Small bellows skins, 0.03 mm thick, each have one inward pleat between two boards, and under pressure the pleat's long flanks would balloon outward. We need a piece that keeps a flank flat. The flank is 3.08 mm deep from the board's edge to the root fold, and 27.7 mm long at the edge. Its front end is mitred, losing 3 mm toward the root; the rear end is not. Flanks come in left and right hands. The folds and the mitred corner must stay limp, for the bellows works 4.7 times a second at up to 8 mbar. At their closest the boards' front ends are 0.5 mm apart, with both flanks between them. Each product has twelve flanks, so 240 pieces a year.

A flank only has to be stiff across 3 mm, and it must weigh and bulk next to nothing. Card 0.1 mm thick is enough: 8 mbar across the flank bends it with well under 1 MPa. Two cards and two skins make 0.26 mm, so the pleat still folds into the 0.5 mm left.

The slip is a trapezium, 26.1 mm long at the outer side, 20.5 at the inner and 2.5 wide. It stops 0.3 mm short of both folds and 0.5 to 0.9 mm short of the mitred corner, so the skin alone does the bending.

Only one end of the flank is mitred, but I slope both ends of the slip alike. That gives up a little cover at the rear, and one shape then fits left and right flanks either way round. Laser cutting needs no die and leaves clean edges on card this thin. The slips are glued to the skin.

The model, in CadQuery:

```python
"""Stiffener. A slip of card for one flank of a long pleat; x runs down the flank."""

import math
import cadquery as cq

CHEST_Y = (13.9, 17.7)
BOARD_END = -14.1
CHAMBER = 2.3
HINGE_GAP = 0.3
LEATHER_T = 0.1
SKIN_LAP = 0.7
PLEAT = 3
PLEAT_ROOT = 0.7
CARD_T, CARD_MARGIN, CARD_ENDS = 0.1, 0.3, (0.8, 3.6)  # slips of card keep the pleats from blowing out, and leave the folds and corners free
BOARD_Y = CHEST_Y[0] - HINGE_GAP
BOARD_L = BOARD_Y - BOARD_END

SKIN_CUTS = sorted((way * x, pleat) for way in (-1, 1) for x, pleat in ((CHAMBER / 2 + SKIN_LAP, 0), (CHAMBER / 2 - LEATHER_T, 0), (PLEAT_ROOT / 2, PLEAT)))
PLEAT_FLANK = math.dist(*SKIN_CUTS[1:3])

rows = ((CARD_MARGIN, BOARD_L / 2 - CARD_ENDS[0]), (PLEAT_FLANK - CARD_MARGIN, BOARD_L / 2 - CARD_ENDS[1]))
slip = (
    cq.Workplane("XY")
    .polyline([*rows, *((x, -y) for x, y in rows[::-1])])
    .close()
    .extrude(CARD_T)
)

result = slip
```
